- Carries the emergency stop button on a robot's chest. It must be seen at a glance.
- Button: fits a 22.3 mm hole in a panel up to 5 mm thick, reaches 47 mm back from the panel's front face, contact block 38 mm long, head 40 mm across. It stands upright and is struck downward with up to 150 N.
- Datum: the chest's flat face, on the robot's centre line, at the lower pair of threads.
- M4 threads 20 mm to each side, at heights 0 and 81, in a stiff plate behind the skin.
- The button's leads come out of the chest at height 33.
- Room on the chest's face: 34 mm to each side, from 39 below to 107 above; the button's head may stand higher. The robot's toes end 90 forward.
- Indoors. Five a year.

The blow decides the thickness. I put the button's axis 30 mm out from the chest, which leaves 10 mm between its head and the chest. The lever to the foot's face is then 28 mm: 150 × 28 = 4,200 N mm. If the 55 mm wide top carried that alone, 1.9 mm sheet would see 4,200 / 33 = 127 MPa, under the roughly 160 MPa at which this aluminium yields. The front wall takes a share too.

One blank makes the box, laser cut and folded: a foot, floor, front, top and second foot in one strip, with a side wall folded back from each edge of the front. The feet take four M4 screws.

At 59 mm high it leaves 10 mm under the contacts. It is 66 mm wide and 52 mm deep. The back stays open, so the leads pass straight in from the chest. Yellow paint makes it stand out from bare metal.

The part in CadQuery (millimetres):

```python
"""Stop box. The origin is on the floor under the robot's middle, with +y forward and +z up; the brief's datum is at (0, 130, 603)."""

import cadquery as cq

PLATE = 1.9  # aluminium 5052
BEND = 2.5  # inside radius
CORNER = BEND + PLATE  # outside radius
RELIEF = 1  # a corner's notch reaches this far past the bend
SEAM = 0.3  # gap between the side walls and the chest
CLEAR = {4: 4.5}
PANEL_HOLE = 22.3

TORSO_D = 260
STOP_BOX_W, STOP_BOX_D, STOP_BOX_Z, STOP_BOX_FOOT = 66, 52, (614, 673), 18  # a box on the chest
STOP_BUTTON = (0, TORSO_D / 2 + 30, STOP_BOX_Z[1])  # struck downward, within the feet, so that the blow goes into the floor
STOP_BOX_SCREWS = [(x, z) for x in (-20, 20) for z in (STOP_BOX_Z[0] - 11, STOP_BOX_Z[1] + 11)]


def strip(workplane, t, *path):
    """The section of a sheet that is bent squarely along a path of corners; the metal lies on the left."""
    points = [cq.Vector(*corner) for corner in path]
    ways = [(b - a).normalized() for a, b in zip(points, points[1:])]
    left = [cq.Vector(-way.y, way.x) for way in ways]
    sides = []
    for depth in (0, t):
        side = [points[0] + left[0] * depth]
        for k in range(1, len(points) - 1):
            back = CORNER if ways[k - 1].cross(ways[k]).z > 0 else BEND
            side.append(points[k] - ways[k - 1] * back + left[k - 1] * depth)
            side.append(points[k] + ways[k] * back + left[k] * depth)
        side.append(points[-1] + left[-1] * depth)
        sides.append([(p.x, p.y) for p in side])

    near, far = sides
    section = workplane.moveTo(*near[0])
    for side in (near, far[::-1]):
        if side is not near:
            section = section.lineTo(*side[0])
        for start, end in zip(side[1:-1:2], side[2:-1:2]):
            section = section.lineTo(*start).tangentArcPoint(end, relative=False)
        section = section.lineTo(*side[-1])
    return section.close()


wall, (low, top), edge = TORSO_D / 2, STOP_BOX_Z, CORNER + RELIEF
face, left, right = wall + STOP_BOX_D, -STOP_BOX_W / 2, STOP_BOX_W / 2

front = strip(
    cq.Workplane("YZ"),
    PLATE,
    (wall + PLATE, low - STOP_BOX_FOOT),
    (wall + PLATE, low),
    (face, low),
    (face, top),
    (wall + PLATE, top),
    (wall + PLATE, top + STOP_BOX_FOOT),
).extrude(right - edge, both=True)

sides = strip(
    cq.Workplane("XY", origin=(0, 0, low + edge)),
    PLATE,
    (right, wall + SEAM),
    (right, face),
    (left, face),
    (left, wall + SEAM),
).extrude(top - low - 2 * edge)

screws = (
    cq.Workplane("XZ", origin=(0, wall + PLATE, 0))
    .pushPoints(STOP_BOX_SCREWS)
    .circle(CLEAR[4] / 2)
    .extrude(3, both=True)
)
button = cq.Workplane("XY", origin=STOP_BUTTON).circle(PANEL_HOLE / 2).extrude(3, both=True)

result = front.union(sides).cut(screws).cut(button)
```
